A servo reads its output angle from a small magnet that turns with the output gear. This part carries the magnet. Depths are measured down from a flat face inside the steel gear.

- Gear: a 3 mm hole runs up from that face, 3.5 mm deep.
- Magnet: 3 mm across, 2 mm thick, magnetised across; its lower face belongs at 9.6 mm.
- Sensor chip: top at 10.5 mm, on the same axis.
- Between gear and chip the part turns inside a fixed tube of 4.6 mm bore, from 0.35 to 6.85 mm.
- The steel must not draw the magnet's field away from the chip.
- In use, no load beyond its own weight and shocks. In assembly, with the magnet already in, an anvil under the part's lower end takes the push that seats the gear's upper bearing: up to about 350 N.
- 3,000 a year.

Distance and a non-magnetic metal keep the field at the chip. I turn the carrier from brass C360, which cuts cleanly at this size, and let its full length hold the magnet's back 7.6 mm below the gear's face.

The body is 4.2 mm across, so it runs with 0.2 mm all round in the tube. From shoulder to lower end it measures 9.6 mm. The shoulder stops on the gear's face, so this one length sets the 0.9 mm air gap to the chip.

The stem is 3.03 mm, 0.03 mm over its hole, and 2.5 mm long. A press is enough, as it has no torque to carry. The hole is deeper than the stem, so the shoulder always seats first. A tapered end starts the stem straight.

At the other end a pocket 3.1 mm across and 2 mm deep takes the magnet flush, with 0.05 mm round it for glue. The wall there is 0.55 mm. The anvil must be a ring, 3.2 mm inside and 4.4 mm outside, so that it bears on the brass and not on the magnet. Within the 0.15 mm chamfer it finds 3.9 mm² of rim, so 350 N makes 90 MPa; half-hard C360 yields at about 300 MPa.

CAD program (FreeCAD, mm):

```python
"""Magnet carrier. z = 0 is its lower end, level with the magnet's lower face; Z runs up to the gear, whose flat face is at z = 9.6."""

import FreeCAD as App
import Part
from FreeCAD import Vector

LEAD_IN = 0.3
TOOTH_EDGE = 0.15
# Names ending in _Z are heights from the joint of the servo's body and gear cover, which lies at z = 3.75 here
DECK_Z = 0.6
BEARING_W = 2.5
LOWER_BEARING_Z = 3.1
RELIEF_H = 0.25
DECK_T = 2.6
UNDER_DECK_Z = DECK_Z - DECK_T
MAGNET_D, MAGNET_H, GLUE_GAP = 3, 2, 0.1
CARRIER_D, CARRIER_STEM_D, CARRIER_STEM_L, CARRIER_PRESS = 4.2, 3, 2.5, 0.03
CHIP_H, AIR_GAP = 1.75, 0.9
HOLDER_H = 4.4
BOARD_T = 1
SENSOR_Z = UNDER_DECK_Z - HOLDER_H - BOARD_T
MAGNET_Z = SENSOR_Z + BOARD_T + CHIP_H + AIR_GAP
CARRIER_L = LOWER_BEARING_Z + BEARING_W + RELIEF_H - MAGNET_Z


def half_section(points):
    """The half section of a turned piece, from (radius, height) corners."""
    corners = [Vector(r, 0, z) for r, z in points]
    return Part.Face(Part.makePolygon(corners + corners[:1]))


CARRIER_SECTION = [(0, MAGNET_H), ((MAGNET_D + GLUE_GAP) / 2, MAGNET_H), ((MAGNET_D + GLUE_GAP) / 2, 0), (CARRIER_D / 2 - TOOTH_EDGE, 0), (CARRIER_D / 2, TOOTH_EDGE),
                   (CARRIER_D / 2, CARRIER_L), ((CARRIER_STEM_D + CARRIER_PRESS) / 2, CARRIER_L),
                   ((CARRIER_STEM_D + CARRIER_PRESS) / 2, CARRIER_L + CARRIER_STEM_L - LEAD_IN),
                   (CARRIER_STEM_D / 2 - LEAD_IN, CARRIER_L + CARRIER_STEM_L), (0, CARRIER_L + CARRIER_STEM_L)]

carrier = half_section(CARRIER_SECTION).revolve(Vector(0, 0, 0), Vector(0, 0, 1), 360)

result = carrier
Part.show(result)
```
